- Job: drives an underwater drone ahead and astern, from the port side. Its partner to starboard turns the other way.
- Datum: the rear face of the motor's rotor, z aft.
- Rotor: 35 across, from z = −28 to 0. Two M3 threads on radius 10, opposite each other; four water holes of 4 mm on the same radius, 30° to either side of the line square to the screws. A 5 mm shaft with an M4 end stands out by 9.5.
- Fixed nozzle round it: bore 86.4, with four ribs along it that reach in to 84 across, from z = −24 to 21.
- Going ahead it turns anticlockwise seen from behind, at about 3,200 rpm and 0.3 N m, with the drone at 1.5 m/s. Peaks: 0.6 N m and 75 N of thrust.
- Sea water, sand, weed.
- 400 a year.

Anticlockwise ahead means a left-handed screw. A pitch of 60 mm moves 3.2 m/s at 3,200 rpm, about twice the drone's speed, which suits a small propeller that pushes hard.

Three blades of 92° each cover 276°, so none hides another along the axis and the mould opens straight, without slides. As it also runs astern, the blades are alike on both faces: 2.6 thick in the middle of the root, 0.9 at the edges and the tip. At the peak each takes 25 N about 12 mm out from the hub, or some 15 MPa, which glass-filled nylon bears even when soaked.

It is 81.8 across, 2.3 clear of the nozzle and 1.1 of its ribs. The hub is a cup over the rear 20 mm of the rotor, with a wall of about 2 mm that thins to 1.4 at the mouth ahead of the blades, where its draft runs the other way. Its end is 2.5 thick and takes two screws, each with 0.6 / 0.02 = 30 N. The four water holes go through.

The part in build123d (millimetres):

```python
"""Port propeller. z points aft; the rotor's rear face, the brief's datum, lies at z = 37."""

import math
from build123d import *

DRAFT = 1
MAGNET_D = (28.8, 35)
BELL_Z = (31.3, 37)
SHAFT_D = 5
HUB_Z, HUB_R, HUB_SCREW_R = (17, 39.5), 19.7, 10
BLADES, BLADE_SPAN, PITCH, BLADE_Z = 3, 92, 60, 27
REAR_PROP_D = 82


def polar(r, angle):
    return r * math.cos(math.radians(angle)), r * math.sin(math.radians(angle))


def lean(depth, angle=DRAFT):
    return depth * math.tan(math.radians(angle))


def outline(points, plane=Plane.XY, radius=0):
    """A closed sketch through points; a point with a third number has a corner of that radius."""
    with BuildSketch(plane) as sketch:
        with BuildLine():
            Polyline([p[:2] for p in points], close=True)
        make_face()
        for p in points:
            if r := p[2] if len(p) > 2 else radius:
                fillet(sketch.vertices().sort_by_distance((*p[:2], 0))[0], r)
    return sketch.sketch


def profile(points):
    """The half section (r, z) of a round piece."""
    return outline(points, Plane.XZ)


def pin(start, way, length, d, draft=0.5):
    """A boss or core pin, d across at its start, that narrows along way (or widens, with a negative draft)."""
    return Solid.make_cone(d / 2, d / 2 - lean(length, draft), length, Plane(start, z_dir=way))


def bore(start, way, length, d):
    return Solid.make_cylinder(d / 2, length, Plane(start, z_dir=way))


def holes(places, d, z0, z1):
    """Drills the piece that is being built."""
    add([bore((x, y, min(z0, z1)), (0, 0, 1), abs(z1 - z0), d) for x, y in places], mode=Mode.SUBTRACT)


HUB_SCREWS = [polar(HUB_SCREW_R, a) for a in (0, 180)]
FLUSH_HOLES = [polar(HUB_SCREW_R, a) for a in (60, 120, 240, 300)]


def blade_station(share, hand):
    """The radial plane at a share (-1 to 1) of a blade's span, and the blade's height there."""
    angle = share * BLADE_SPAN / 2
    return Plane.XZ.rotated((0, 0, hand * angle + 60)), BLADE_Z + PITCH * angle / 360


def under_blades(hand, outside):
    """The three sectors below the blades, from the hub's wall outward; here the hub's draft runs the other way."""
    with BuildPart() as sector:
        for k in range(-4, 5):
            plane, z = blade_station(k / 4, hand)
            add(outline([(HUB_R - 0.8, 0), (outside, 0), (outside, z), (HUB_R - 0.8, z)], plane))
        loft()
    return [sector.part.rotate(Axis.Z, 360 / BLADES * k) for k in range(BLADES)]


diameter = REAR_PROP_D
hand = -1

with BuildPart() as blade:
    for k in range(-4, 5):
        plane, z = blade_station(k / 4, hand)
        tip, root = diameter / 2 - 0.1 - 8 * (k / 4) ** 4, 1.3 - 0.85 * (k / 4) ** 2
        add(outline([(HUB_R - 1, z - root), (tip, z - 0.45), (tip, z + 0.45), (HUB_R - 1, z + root)], plane))
    loft()
with BuildPart() as screw:
    cup = MAGNET_D[1] / 2 + 0.15
    revolve(profile([(SHAFT_D / 2 + 0.1, BELL_Z[1]), (cup, BELL_Z[1]), (cup + 0.3, HUB_Z[0]), (HUB_R + 0.4, HUB_Z[0]), (HUB_R, HUB_Z[1], 2.5), (SHAFT_D / 2 + 0.1, HUB_Z[1])]), Axis.Z)
    add([sector - pin((0, 0, 0), (0, 0, 1), HUB_Z[1], 2 * HUB_R - 1.3, -DRAFT) for sector in under_blades(hand, HUB_R + 2)], mode=Mode.SUBTRACT)
    with PolarLocations(0, BLADES):
        add(blade.part)
    holes(HUB_SCREWS, 3.2, BELL_Z[1], HUB_Z[1])
    holes(FLUSH_HOLES, 4, BELL_Z[1], HUB_Z[1])

result = screw.part
```
